One M6 screw locks a torch coupling on a welding robot. Its thread must be held in a nylon plate, where it is tightened at every torch change; 60 sets are built a year.
- Datum: robot flange face z = 0, screw along x at z = −6.5. The screw ends at x = 10.7.
- The thread carrier pulls against a nylon face at x = 16.2. The plate's back is at x = 9.2, its underside at z = −14; the flange screws' bores reach in to y = ±11.4.
- The screw's passage through that face is a slot 6.6 mm wide and 8.2 mm high. Ahead of it, from x = 19.5, the nylon is notched 11 mm wide; a V-shaped seat widens the notch there above the screw's axis, to 18 mm from z = −3 up.
- Pull 830 N; keep the nylon below 15 MPa.
- The carrier must not turn, and must be free to sink 1.6 mm with the screw.
- Stay at least 1 mm below the flange, for insulation.

An ordinary M6 nut, 10 mm across flats, would leave about 42 mm² on the nylon around the slot: 830/42 = 20 MPa, over the limit. A wider plate nut solves that.

It is a length of stainless 304 flat bar, 10 × 5 mm, sawn to 18 mm, then drilled, countersunk and tapped M6. Bar stock already has the right section, so only the length is cut.

- **Width 18 mm:** from the screw's axis down it reaches 3.5 mm past the notch on each side, so there the pull goes into the thicker nylon beside it. Near the top the seat is as wide as the nut, and only a 3.3 mm wall lies ahead of it. About 135 mm² bears, at 6 MPa.
- **Height 10 mm:** the top lies 1.5 mm under the flange. When it sinks 1.6 mm, its lower edge is at z = −13.1, still inside the plate.
- **Thickness 5 mm:** about four and a half turns of thread under the countersink, and the screw passes right through.

The flat sides stop it turning in a plain pocket. The countersink helps the screw to find the thread.

CAD program (FreeCAD, mm):

```python
"""Lock nut. A length of bright flat bar, tapped M6; it spreads the lock screw's pull over the nylon plate.

Drawn with the face that bears on the nylon at z = 0 and the screw along z, its head toward +z (the brief's +x).
The nut's height lies along x, its width along y.
"""

import FreeCAD as App
import Part
from FreeCAD import Vector

EDGE = 0.5  # the countersink is that much wider than the thread all round
LOCK_NUT = (10, 18, 5)

nut = Part.makeBox(*LOCK_NUT, Vector(-LOCK_NUT[0] / 2, -LOCK_NUT[1] / 2, -LOCK_NUT[2]))
nut = nut.cut(Part.makeCylinder(6 / 2, LOCK_NUT[2], Vector(0, 0, -LOCK_NUT[2])))
nut = nut.cut(Part.makeCone(6 / 2, 6 / 2 + EDGE, EDGE, Vector(0, 0, -EDGE)))

result = nut
Part.show(result)
```
